The swivel caster of a small cart is too low to reach the frame, so it hangs on four distance pieces, one round each bolt.

- Distance from the caster's top plate to the frame's underside: 76.5 mm.
- Bolts: M8, at 76 x 60 mm centres.
- The caster's plate is 96 x 80 mm with 10 mm corner radii. A ball race stands 2.5 mm proud of it, out to a radius of 36 mm from the swivel axis.
- Load on the whole caster: 500 N upward and 200 N sideways at the floor, 111 mm below the plate's top.
- The joint must not work loose over door sills. Indoor use.

Four are needed a year.

Sideways load decides the diameter, since 125 N of compression each is nothing for steel. Each piece takes 50 N across its length: 50 x 76.5 / 2 = 1.9 N m at its ends. The joint stays shut as long as the bolt's preload keeps the end faces pressed together, so wide faces help.

A 20 mm diameter just reaches the caster plate's edges, is concentric with its corners and clears the ball race by 2.4 mm. With a 9 mm bore, 1.9 N m needs about 0.66 kN of preload. The tilting moment, 200 N x 149 mm from the floor to the pieces' middle, adds about 0.25 kN. An M8 bolt gives several times the sum.

The piece is a plain sleeve turned from 304 bar, faced to 76.5 mm, chamfered 0.5 mm and drilled from both ends. Square faces matter most here: four equal lengths keep the swivel axis upright.

The part in CadQuery (millimetres):

```python
"""Caster pillar."""

import cadquery as cq

CLEAR = {3: 3.4, 4: 4.5, 6: 6.6, 8: 9, 10: 11, 12: 13}  # clearance holes by thread
EDGE = 0.5
TUBE = 25
AXLE_Z = 200
RAIL_BOTTOM = AXLE_Z - TUBE / 2
CASTER_TOP = 111
PILLAR_D, PILLAR_L = 20, RAIL_BOTTOM - CASTER_TOP
d = PILLAR_D
bore = CLEAR[8]
length = PILLAR_L
edge = EDGE

result = (
    cq.Workplane("XY")
    .circle(d / 2)
    .extrude(length)
    .faces("<Z or >Z")
    .edges()
    .chamfer(edge)
    .faces(">Z")
    .workplane(origin=(0, 0, length))
    .hole(bore)
)
```
